A sprung caster carries a corner of a 20 t vehicle. This part joins the swivel below to two springs above, and slides up and down with them.

From the swivel's axis:
- Swivel head, from below: 196 mm flange, 112 mm spigot, four M16 screws on a 166 mm circle at 45°.
- Two guide sleeves at x = ±150 mm, with necks of 87.9 mm that pass through. They must stand parallel.
- A spring washer of 128 mm diameter rests on top round each sleeve.
- At full travel two 44 mm stop posts land on top, at y = ±80 mm.
- Each spring presses with 12.5 kN, and 23.5 kN at full travel.
- The caster's wheels swing freely underneath, and carry their load 95 mm off the swivel's axis.
- 160 a year.

Springs push down at the ends while the swivel pushes up in the middle, so this is a short, thick beam: 40 mm S355 plate.

Its outline follows what lands on it. The spring washers set the length, 2 × (150 + 64) = 428 mm. The stop posts set the width in the middle, 2 × (80 + 22) = 204 mm. The corners between are cut off and rounded to 40 mm.

The weakest section runs through the 112 mm bore, where 92 × 38 mm remains. At full travel the springs alone cause at most 23.5 kN × 150 mm/22.1 cm³ = 159 N/mm². The wheels' offset tilts the plate with 47 kN × 95 mm = 4.47 kN·m when they trail toward one end, and each sleeve takes half of that. It adds at most 2.23 kN·m/22.1 cm³ = 101 N/mm². The sum, 260 N/mm², stays below the 345 N/mm² at which S355 of this thickness yields.

The blank is flame-cut. Both 88 mm sleeve holes are bored in one set-up. That places the sleeves but can't keep them parallel: each neck has 0.1 mm of play over 40 mm, and welding pulls it. So the sleeves' own bores are finished after welding, both in one set-up. The swivel's seat, 197 mm across and 2 mm deep, is milled after the sleeves are welded in, so heat can't spoil it. Four 6.6 mm holes hold the plate on the mill.

The part in build123d (millimetres):

```python
"""Caster seat."""

import math
from build123d import *

FIXTURE_D = 6.6  # holes that hold a wide plate down on the mill
SEAT_T = 40
FACED = 2  # so deep a flange's seat is milled into a plate, once that is welded
SLEEVE_HOLE = 88
CASTER_PITCH = 300
CASTER_SEAT = (428, 204)
CASTER_GUIDES = [(CASTER_PITCH / 2, 0), (-CASTER_PITCH / 2, 0)]
HEAD_FLANGE = (196, 22)
HEAD_SPIGOT = 112
HEAD_PCD = 166
CLEAR = {3: 3.4, 4: 4.5, 5: 5.5, 6: 6.6, 8: 9, 10: 11, 12: 13.5, 14: 15.5, 16: 17.5, 20: 22, 24: 26}  # ISO 273 medium
ON_BASE = (Align.CENTER, Align.CENTER, Align.MIN)


def polar(r, angle):
    return r * math.cos(math.radians(angle)), r * math.sin(math.radians(angle))


def bolt_circle(d, count, start=0):
    return [polar(d / 2, start + 360 * k / count) for k in range(count)]


def corners(across, along, x=0, y=0):
    return [(x + i * across / 2, y + j * along / 2) for i in (1, -1) for j in (1, -1)]


def outline(*points):
    """A flat face inside corners (x, y), or (x, y, radius) where a corner is rounded."""
    with BuildSketch() as face:
        Polygon(*[p[:2] for p in points], align=None)
        for x, y, radius in (p for p in points if len(p) == 3):
            fillet(face.vertices().sort_by_distance((x, y, 0))[0], radius)
    flat = face.face()
    return Sketch([flat if flat.normal_at().Z > 0 else -flat])


def both_sides(points):
    """A line of corners at y < 0, followed by its mirror image."""
    return [*points, *[(p[0], -p[1], *p[2:]) for p in points[::-1]]]


def lead_in(part, d, z):
    """The round edges of one diameter at one height."""
    return part.edges().filter_by(GeomType.CIRCLE).filter_by(lambda e: abs(2 * e.radius - d) < 0.2 and abs(e.arc_center.Z - z) < 0.01)


HEAD_SCREWS = bolt_circle(HEAD_PCD, 4, 45)
HEAD_SEAT = HEAD_FLANGE[0] + 1

with BuildPart() as seat:
    with BuildSketch():
        long, wide = CASTER_SEAT
        add(outline(*both_sides([(-long / 2, -55, 40), (-90, -wide / 2, 40), (90, -wide / 2, 40), (long / 2, -55, 40)])))
    extrude(amount=SEAT_T)
    Cylinder(HEAD_SEAT / 2, FACED, align=ON_BASE, mode=Mode.SUBTRACT)
    for spots, d in ((CASTER_GUIDES, SLEEVE_HOLE), ([(0, 0)], HEAD_SPIGOT), (HEAD_SCREWS, CLEAR[16]), (corners(210, 140), FIXTURE_D)):
        with Locations(spots):
            Hole(d / 2)
    chamfer(lead_in(seat, SLEEVE_HOLE, 0) + lead_in(seat, HEAD_SPIGOT, FACED), 0.8)

result = seat.part
```
